A balance has a hollow pillar with a lift rod sliding inside. This part closes the pillar's upper end, guides the rod and carries the beam's fixed rest.

Datum: the pillar's axis and this part's flat top face; +y points to the back.
- Pillar: brass tube, 16 mm outside, 10 mm bore, its end 14 mm below the top face.
- Rod: 5.95 mm, on the axis, passing right through. A second guide sits about 265 mm lower.
- Beam rest: a plate 3 mm thick with a 28 mm hub, lying on the top face. Two countersunk M3 x 8 screws hold it at (±7, 5).
- A 3 x 16 mm pin at (0, -8.5) stands 10 mm above the top face and keeps the lifted parts from turning.
- Load: 9 N, at worst all on one arm of the rest, 69 mm off the axis.
- In plain sight, indoors.
- Yearly need: 200.

The rod has to slide freely in two guides 265 mm apart, so each should be short and true. I turn this one from free-cutting brass bar and ream 6 mm only over the top 5 mm. The other 21 mm is opened to 6.5 mm, which also keeps the sliding land away from the solder.

A plug 9.7 mm across and 12 mm long goes into the tube, with 0.15 mm a side for solder. The 9 N at 69 mm is only 0.6 N·m, which that length of joint takes easily.

Above the tube the outside steps out from 20 to 25 to 38 mm. The 25 mm step, 7.5 mm high, surrounds the screw holes: they lie 8.6 mm off the axis and are drilled 7.75 mm deep, and 2.4 mm of brass stays outside the threads. The 38 mm flange gives the rest's hub a full seat.

The pin's hole is 2.97 mm for a press fit and 7 mm deep. The lower edges of the steps are rounded to 1.5 mm, and the part is polished and varnished after soldering.

The model, in CadQuery:

```python
"""Capital."""

import cadquery as cq

M3 = 3
PITCH = {M3: 0.5}
PILLAR_D = 16
CAPITAL = [(20, 4), (25, 7.5), (38, 2.5)]
CAPITAL_R = 1.5
PILLAR_WALL = 3
PLUG_L = 12
PLUG_PLAY = 0.3
CAPITAL_THREAD = 6.5
LAND, RELIEF_D = 5, 6.5  # the rod runs on a short land at each end of the pillar
REST_FIXINGS = [(x, 5) for x in (-7, 7)]
GUIDE_Y = -8.5
GUIDE_SEAT = 2.97
GUIDE_IN = 6
CAPITAL_H = sum(length for d, length in CAPITAL)
PLUG_D = PILLAR_D - 2 * PILLAR_WALL - PLUG_PLAY
BORE = 6


def drill(part, d, depth, *mouths):
    """Plain holes down from the top face."""
    return part.faces(">Z").workplane(origin=(0, 0, 0)).pushPoints(mouths).hole(d, depth)


def tap(part, d, depth, *mouths):
    """Blind threads, drilled two and a half pitches deeper."""
    part = drill(part, d, depth, *mouths)
    return drill(part, d - PITCH[d], depth + 2.5 * PITCH[d], *mouths)


z = -CAPITAL_H
p = cq.Workplane("XY", origin=(0, 0, z)).circle(PLUG_D / 2).extrude(-PLUG_L)
for d, length in CAPITAL:
    step = (
        cq.Workplane("XY", origin=(0, 0, z))
        .circle(d / 2)
        .extrude(length)
        .edges("<Z")
        .fillet(CAPITAL_R)
    )
    p = p.union(step)
    z += length

# A reamed bore, relieved from the end that plugs into the pillar.
p = p.faces("<Z").workplane(origin=(0, 0, 0)).hole(BORE)
p = p.faces("<Z").workplane(origin=(0, 0, 0)).hole(RELIEF_D, CAPITAL_H + PLUG_L - LAND)

p = tap(p, M3, CAPITAL_THREAD, *REST_FIXINGS)
p = drill(p, GUIDE_SEAT, GUIDE_IN + 1, (0, GUIDE_Y))

result = p
```
